This part carries a robotic hand's thumb and its screw drive round an upright swing shaft. Datum: the shaft's axis, heights from the deck's underside.

- Shaft: 6 mm with a flat, top at 22.3 mm, M3 thread in its end. The part rests on a bearing's inner ring, 8.2 mm across, at 15.6 mm. Elsewhere over the deck it has from 16.9 to 25.3 mm.
- Thumb hinge: a fixed 2.5 mm pin, 37.5 mm out at height 18 mm. The thumb's root is 15.5 mm wide over its bushes and must be stopped when fully closed.
- Drive: a 19 mm bearing 34 mm out, its top at −6 mm, in a block 21.4 mm square that comes from below on a plate at −14 mm. The part must hold the bearing down.
- A cover closes the outer end, 47 mm out.
- The anchor of the thumb's bar stands against the inner wall, 24.5 mm out, on an M2.5 screw through the wall at height 13.2 mm. The thumb's leads pass through the same wall in a 3 mm hole.
- Loads: 180 N at bearing and hinge, 360 N at peak, 10 N at the thumb's tip, about 50 mm from the hinge.
- Five a year; low weight matters.

Arm, hinge and bearing seat must stay in line, so I mill them as one piece from 7075, which is light and strong in thin walls.

The arm is 14 mm wide and fills heights 17.2 to 25 mm, 0.3 mm clear above and below. An 8 mm boss reaches down to the inner ring alone. A screw from above and a set screw on the flat hold the shaft.

The body is 24 mm wide with a 15.6 mm channel, 0.05 mm clear of the thumb's root on each side. The 4.2 mm cheeks carry the hinge pin: 180 / (2.5 × 4.2) = 17 MPa each at peak. As the channel is narrower than the 19 mm bearing, the pocket's ceiling at −6 mm overlaps the outer ring and holds it down.

The pocket is 21.6 mm square, 0.1 mm clear of the block. Its 5.1 mm corners leave metal for the plate's four M2 threads. A bevel of 29° at the top of the inner wall stops the closing thumb.

The part in build123d (millimetres):

```python
"""Thumb housing."""

import math
from build123d import *

B3800 = (10, 19, 7)
B686 = (6, 13, 5)
SHOULDER_D = 8
THRUST_Z = 4
THRUST_TOP = THRUST_Z + B3800[2]
PIN_SEAT = 2.48
PLATE_TAP = 3.5
SWING_HIGH = 10.6
SHAFT_TOP = 22.3
ARM_W, ARM_Z, ARM_TOP, ARM_FLARE = 14, 17.2, 25, 5
HOUSING_IN, HOUSING_OUT, HOUSING_W, HOUSING_WALL, CHANNEL_W = 20.5, 47, 24, 4, 15.6
HOUSING_Z, HOUSING_LOW, HOUSING_BROW, LUG_R = -14, 13.5, 24, 2.6
THUMB_MOTOR_X, THUMB_MOTOR_Z, THUMB_X, THUMB_Z = 34, -17, 37.5, 18
SCOOP_Z, SCOOP_ANGLE = 16.5, 29
PLATE_SCREWS = [(x, y) for x in (23, 45) for y in (-10, 10)]
THUMB_COVER_SCREWS = [(y, z) for y in (-9.9, 9.9) for z in (-2, 9)]
BLOCK_W = 21.4
BLOCK_R = 5
BLOCK_PLAY = 0.1
ANCHOR_SCREW = -4.8
THUMB_WIRE_WAY = (-6, 7, 3)
COARSE = {1.6: 0.35, 2: 0.4, 2.5: 0.45, 3: 0.5, 4: 0.7, 6: 1}
CLEAR = {1.6: 1.8, 2: 2.4, 2.5: 2.9, 3: 3.4, 4: 4.5}
SUNK = {1.6: 3, 2: 4.5, 3: 6.7}
X, Y, Z = Vector(1, 0, 0), Vector(0, 1, 0), Vector(0, 0, 1)
UP = (Align.CENTER, Align.CENTER, Align.MIN)


def facing(at, normal):
    return Plane(at, z_dir=normal).location


def level(points, z):
    return [(x, y, z) for x, y in points]


def outline(corners):
    """A polygon through (x, y) or (x, y, radius)."""
    with BuildSketch() as sketch:
        points = [c[:2] for c in corners]
        area = sum(a[0] * b[1] - a[1] * b[0] for a, b in zip(points, points[1:] + points[:1]))
        Polygon(*(points if area > 0 else points[::-1]), align=None)
        for corner in (c for c in corners if c[2:] and c[2]):
            fillet(sketch.vertices().sort_by_distance((*corner[:2], 0))[0], corner[2])
    return sketch.sketch


def block(x, y, z, mode=Mode.ADD):
    with Locations((sum(x) / 2, sum(y) / 2, sum(z) / 2)):
        Box(x[1] - x[0], y[1] - y[0], z[1] - z[0], mode=mode)


def hole(points, along, d, depth, mouth=0.0, far=0.0, point=False):
    """Holes from points along a direction, with chamfers at the mouth and the far end, or with the drill's point."""
    r = d / 2
    end = [(r + far, -depth), (r, far - depth)] if far else [(r, -depth)]
    start = [(r, -mouth), (r + mouth, 0), (r + mouth, 0.2), (0, 0.2)] if mouth else [(r, 0.2), (0, 0.2)]
    section = Face(Wire.make_polygon([(x, 0, z) for x, z in [(0, -depth - 0.6 * r * point), *end, *start]]))
    with Locations(*[facing(p, -along) for p in points]):
        add(Solid.revolve(section, 360, Axis.Z), mode=Mode.SUBTRACT)


def tapped(points, along, d, depth, through=False):
    pitch = COARSE[d]
    if not through:
        hole(points, along, d - pitch, depth + 2 * pitch, point=True)
    hole(points, along, d, depth)


def countersunk(points, along, d, depth, head=None):
    hole(points, along, CLEAR[d], depth, mouth=((head or SUNK[d]) - CLEAR[d]) / 2)


ARM_HUB_Z = SWING_HIGH + B686[2]
CHANNEL_IN = HOUSING_IN + HOUSING_WALL
ARM_SET_SCREW = (ARM_Z + SHAFT_TOP) / 2
SCOOP = Plane((CHANNEL_IN, 0, SCOOP_Z), Y, (math.cos(math.radians(SCOOP_ANGLE)), 0, math.sin(math.radians(SCOOP_ANGLE))))


def bearing_block(play=0.0):
    with BuildSketch(Plane.XY.offset(HOUSING_Z)) as plan:
        with Locations((THUMB_MOTOR_X, 0)):
            RectangleRounded(BLOCK_W + 2 * play, BLOCK_W + 2 * play, BLOCK_R + play)
    return plan.sketch


half, arm = HOUSING_W / 2, ARM_W / 2
with BuildPart() as housing:
    with BuildSketch(Plane.XZ) as side:
        add(outline([(HOUSING_IN, HOUSING_Z), (HOUSING_OUT, HOUSING_Z), (HOUSING_OUT, HOUSING_LOW), (HOUSING_BROW, ARM_TOP), (HOUSING_IN, ARM_TOP)]))
        with Locations((THUMB_X, THUMB_Z)):
            Circle(LUG_R)
        fillet([v for v in side.vertices() if abs(math.dist((v.X, v.Y), (THUMB_X, THUMB_Z)) - LUG_R) < 0.01 and abs(v.Y - THUMB_Z) > 0.01], 3.2)
    extrude(amount=half, both=True)
    with BuildSketch(Plane.XY.offset(ARM_Z)):
        Circle(arm)
        flare = [(0, arm), (HOUSING_IN, arm, ARM_FLARE - 0.1), (HOUSING_IN, half), (HOUSING_BROW, half)]
        add(outline(flare + [(c[0], -c[1], *c[2:]) for c in reversed(flare)]))
    extrude(amount=ARM_TOP - ARM_Z)
    with Locations((0, 0, ARM_HUB_Z)):
        Cylinder(SHOULDER_D / 2, ARM_Z - ARM_HUB_Z, align=UP)
    block((CHANNEL_IN, 60), (-CHANNEL_W / 2, CHANNEL_W / 2), (HOUSING_Z, ARM_TOP), Mode.SUBTRACT)
    extrude(bearing_block(BLOCK_PLAY), THUMB_MOTOR_Z + THRUST_TOP - HOUSING_Z, mode=Mode.SUBTRACT)
    with Locations(SCOOP):
        Box(CHANNEL_W, 30, 15, align=UP, mode=Mode.SUBTRACT)
    hole([(0, 0, ARM_HUB_Z)], Z, B686[0], SHAFT_TOP + 0.6 - ARM_HUB_Z, 0.2)
    countersunk([(0, 0, ARM_TOP)], -Z, 3, 3)
    tapped([(-arm, 0, ARM_SET_SCREW)], X, 3, arm, through=True)
    hole([(THUMB_X, half, THUMB_Z)], -Y, PIN_SEAT, HOUSING_W, 0.3)
    hole([(CHANNEL_IN, 0, THUMB_Z + ANCHOR_SCREW)], -X, CLEAR[2.5], HOUSING_WALL)
    hole([(CHANNEL_IN, *THUMB_WIRE_WAY[:2])], -X, THUMB_WIRE_WAY[2], HOUSING_WALL)
    tapped(level(PLATE_SCREWS, HOUSING_Z), Z, 2, 6)
    tapped([(HOUSING_OUT, y, z) for y, z in THUMB_COVER_SCREWS], -X, 1.6, PLATE_TAP)

result = housing.part
```
